To look like a spacecraft in crumpled gold foil, a rover's body needs a skin on each long side, 4 a year in all. The wall behind it is 920 mm long and flat but for rivet heads, which stand out 1.8 mm, the outermost with their centres 11 mm from its ends. From the middle of its lower edge, open windows reach 432 mm to each side and 254 mm up, and the skin must hide them. A round drive housing, 48 mm across, comes out of the wall with its centre 52 mm above that edge, and the finished body is lowered over it from above. A swing arm passes 63 mm outside the wall. The skin carries nothing but must keep its shape when touched.

Loose foil would sag into the windows and tear at the first touch. I form the creases into 0.3 mm PET film, bought with a gold metallised face, and trim it to 920 x 265 mm. That covers the windows with 11 mm to spare at the top. A simple machined former is enough at this number.

The sheet rises 2.5 mm as a shallow cushion inside a flat border 4 mm wide, which is taped to the wall. It passes over the rivet heads with 0.7 mm to spare. Twenty-nine ridges, 2 to 6 mm high, run across it in uneven directions. They look like crumpled foil and stiffen the film over the openings. The highest stands under 9 mm from the wall, far from the arm.

A slot 54 mm wide, open at the bottom, leaves 3 mm round the drive housing and lets the body come down over it. Cut straight through the cushion, its edge would stand free, 2.5 mm off the wall, and give when touched. So the film comes down to the wall round the slot too, in a flat border 4 mm wide that is taped like the outer one. The nearest window starts 18 mm from the slot, so this border has wall behind it all the way.

CAD program (build123d, mm):

```python
"""Side wrap."""

from build123d import *

PIVOT_Z = 284  # height of the drive housing's centre above the ground
NOSE_R = 24
BOX_L = 920
BOX_BOTTOM = 232
NOTCH_R = NOSE_R + 3
FOIL_T, FOIL_RISE, FOIL_EDGE = 0.3, 2.5, 4  # the wrinkled film is formed PET
SIDE_WRAP = (BOX_L, 265)
SIDE_CREASES = [(-410, 230, -432, 65, 34, 6), (-265, 235, -425, 25, 24, 6), (-235, 235, -290, 70, 22, 5), (-210, 240, -215, 25, 24, 6), (-185, 185, -155, 20, 24, 5), (-150, 240, -118, 25, 22, 6),
                (-120, 225, -75, 25, 22, 6), (-88, 215, -48, 45, 20, 5), (-58, 215, -10, 88, 22, 6), (-20, 180, 30, 85, 16, 4), (5, 205, 65, 68, 20, 5), (135, 230, 135, 68, 16, 3),
                (45, 54, 200, 48, 18, 6), (175, 38, 205, 14, 12, 4), (210, 130, 222, 25, 20, 4), (248, 140, 275, 25, 20, 5), (285, 140, 315, 30, 20, 5), (323, 155, 358, 25, 22, 5),
                (370, 170, 387, 15, 20, 6), (-310, 135, -375, 20, 20, 4), (-260, 100, -243, 15, 18, 4), (-305, 85, -292, 15, 16, 3), (418, 200, 425, 35, 16, 3),
                (-385, 240, -402, 135, 18, 4), (45, 28, 170, 20, 12, 3), (-435, 14, -40, 14, 8, 2), (215, 14, 435, 14, 8, 2),
                *[(s * 445, 250, s * 445, 14, 10, 3) for s in (-1, 1)]]  # from, to, width, height; the last four run along the lower edge and the ends and look like seams
Z = Vector(0, 0, 1)


def notch(bottom, grow=0):
    """Lets the body down over the drive housing."""
    with BuildSketch() as sketch:
        with Locations((0, bottom)):
            SlotCenterToCenter(2 * (PIVOT_Z - BOX_BOTTOM), 2 * (NOTCH_R + grow), rotation=90)
    return sketch.sketch


def foil_relief(size, creases, z):
    """What lies under a wrap whose taped border is at height z: a shallow cushion, and a ridge for each crease."""
    width, height = size
    with BuildPart() as relief:
        for inset, rise in ((FOIL_EDGE, 0), (2 * FOIL_EDGE, FOIL_RISE)):
            with BuildSketch(Plane.XY.offset(z + rise)):
                with Locations((0, height / 2)):
                    Rectangle(width - 2 * inset, height - 2 * inset)
        loft(ruled=True)
        for inset, rise in ((FOIL_EDGE, 0), (2 * FOIL_EDGE, FOIL_RISE)):  # the cushion comes down to a taped border round the slot too
            with BuildSketch(Plane.XY.offset(z + rise)):
                add(notch(0, inset))
        loft(ruled=True, mode=Mode.SUBTRACT)
        for x0, y0, x1, y1, wide, high in creases:
            a, b = Vector(x0, y0), Vector(x1, y1)
            crest, across = a + (b - a) * 0.6, (b - a).normalized().cross(Z) * wide / 2
            with BuildSketch(Plane.XY.offset(z + FOIL_RISE)) as foot:
                with BuildLine():
                    Polyline(a, crest + across, b, crest - across, close=True)
                make_face()
            loft([foot.face(), Vertex(crest.X, crest.Y, z + FOIL_RISE + high)], ruled=True)
    return relief.part


def wrap(size, creases):
    with BuildPart() as foil:
        Box(*size, FOIL_T, align=(Align.CENTER, Align.MIN, Align.MIN))
        add(foil_relief(size, creases, FOIL_T))
        add(foil_relief(size, creases, 0), mode=Mode.SUBTRACT)
    return foil.part


with BuildPart() as foil:
    add(wrap(SIDE_WRAP, SIDE_CREASES))
    extrude(notch(0), amount=20, mode=Mode.SUBTRACT)

result = foil.part
```
